A drone's motor pod is open below. Its lid must also cool the speed controller inside and carry a navigation light outside. Datum: the motor's axis in the plane of the pod's rim, x away from the arm.

1. Rim: 88 mm circle with a neck 47 mm wide that reaches x = -52; wall 2.5 mm. A 1 mm foam gasket seals it at 0.7 mm.
2. M3 threads in bosses level with the rim, at (25, ±27) and (-42, ±17).
3. Controller: 64 mm across, bonded on its flat base, which must lie more than 3.2 mm below the rim, or its sockets touch the pod's ceiling. It carries 18 A in hover and 58 A at peak.
4. Light: 11 × 18 mm, below the lid at x = -42, fed by a 1.6 mm lead.
5. Its plastic lens, 18 × 43 mm, has slotted ears 2.5 mm thick over the screws at y = ±17, and its own 1 mm gasket.
6. Rotor wash passes outside. IP64; 9,000 a year.

The lid is the controller's main way to shed heat, so it is aluminium. Die casting gives fins, bosses and holes without machining.

The controller is bonded to a floor 2.2 mm thick, 3.8 mm below the rim. Nine fins, 2 mm high and 2.4 mm wide, run along the arm on the outside. The floor is flat under the whole controller: a hollow dome in the middle, with a pit 22 mm wide and 5 mm deep, would leave 12% of the base with no metal to give its heat to. The side walls lean by 8° and leave the die easily.

Four bosses rise from the floor to the pod's own bosses. They meet metal to metal when the gasket is at 0.7 mm, so nobody can crush it. But the four screw holes open inside the gasket, and bare cast faces don't keep out dust and splashes, so they alone would miss IP64. Each boss therefore gets a thin ring of neutral-cure silicone sealant round its hole before the lid goes on. The screws squeeze it out until the metal meets, and it is renewed whenever the lid has been off.

The two screws at the neck also hold the lens. They would crack plastic if tightened on it, so they seat on cast posts 3.2 mm high: 2.5 mm of ear and 0.7 mm of squeezed gasket. Washers on the posts then just hold the ears down. The light's lead passes a 5 mm hole inside that gasket.

The model, in CadQuery:

```python
"""Pod cover. Heat sink of the speed controller, finned below; its screw bosses limit the gasket's squeeze. z = 0 is the axis of the arm's tube, 8 mm above the pod's rim."""

import math
import cadquery as cq

CLEAR = {3: 3.4, 4: 4.5, 5: 5.5, 6: 6.6}  # clearance holes to ISO 273
POD_R, POD_WALL = 44, 2.5
POD_BOTTOM = -8
NECK_END, NECK_W = -52, 47
POD_GASKET_GAP = 0.7
COVER_RIM = POD_BOTTOM - POD_GASKET_GAP
COVER_Z, COVER_WALL, FIN_Z = -14, 2.2, -16
COVER_SCREWS = [(25, -27), (25, 27)]
LIGHT_X = -42
LENS_SCREW_Y = 17
LENS_EAR_T = 2.5
LENS_SCREWS = [(LIGHT_X, -LENS_SCREW_Y), (LIGHT_X, LENS_SCREW_Y)]
LENS_POST_D = 6.8
LENS_RIM = COVER_Z - POD_GASKET_GAP
LENS_POST_Z = LENS_RIM - LENS_EAR_T
ESC_Z = COVER_Z + COVER_WALL


def lean(height, draft):
    """How far a drafted wall leans over its height."""
    return abs(height) * math.tan(math.radians(draft))


def drafted(plan, z0, z1, draft):
    """A plan at height z0, carried down to z1 with its walls leaning in."""
    return plan.extrude(z0 - z1, taper=draft).mirror("XY").translate((0, 0, z0))


def peg(diameter, z0, z1, draft):
    """A drafted round boss or core pin on the z axis, with that diameter at its tip, z1."""
    return (
        cq.Workplane("XZ")
        .polyline([(0, z0), (diameter / 2 + lean(z1 - z0, draft), z0), (diameter / 2, z1), (0, z1)])
        .close()
        .revolve(360, (0, 0, 0), (0, 1, 0))
    )


def pad(length, width, radius):
    """A rectangular plan about the origin."""
    plan = cq.Sketch().rect(length, width).vertices().fillet(radius)
    return cq.Workplane("XY").placeSketch(plan)


def pod_outline(inset, neck_end):
    r, end, w = POD_R - inset, neck_end + inset, NECK_W / 2 - inset
    x = -math.sqrt(r**2 - w**2)  # where the neck meets the round
    return (
        cq.Workplane("XY")
        .moveTo(end, -w)
        .lineTo(x, -w)
        .threePointArc((r, 0), (x, w))
        .lineTo(end, w)
        .close()
    )


cover = drafted(pod_outline(0.5, NECK_END + 0.1), COVER_RIM, COVER_Z, 8)
cover = cover.union(
    cq.Workplane("XY").box(2, 20, 1).translate((NECK_END + 1.6, 0, COVER_RIM - 0.5))
)  # land for the gate
for k in range(-4, 5):
    y = 7 * k
    front = math.sqrt((POD_R - 5) ** 2 - y**2) if abs(y) < 20 else 18
    back = -min(math.sqrt((POD_R - 5) ** 2 - y**2), 30)
    fin = drafted(pad(front - back, 2.4, 1), COVER_Z, FIN_Z, 5)
    cover = cover.union(fin.translate(((front + back) / 2, y, 0)))
cover = cover.cut(
    drafted(pod_outline(POD_WALL + 0.5, NECK_END + 0.1), COVER_RIM, ESC_Z, 8)
)  # its floor is flat under the whole controller

# the bosses' faces get sealant round their holes
for x, y in COVER_SCREWS + LENS_SCREWS:
    cover = cover.union(peg(7, ESC_Z, POD_BOTTOM, 3).translate((x, y, 0)))
for x, y in LENS_SCREWS:
    cover = cover.union(peg(LENS_POST_D, COVER_Z, LENS_POST_Z, 2).translate((x, y, 0)))
for places, seat in ((COVER_SCREWS, COVER_Z), (LENS_SCREWS, LENS_POST_Z)):
    for x, y in places:
        cover = cover.cut(peg(CLEAR[3], seat, POD_BOTTOM, 2).translate((x, y, 0)))
cover = cover.cut(peg(5, COVER_Z, ESC_Z, 3).translate((LIGHT_X, 0, 0)))

result = cover
```
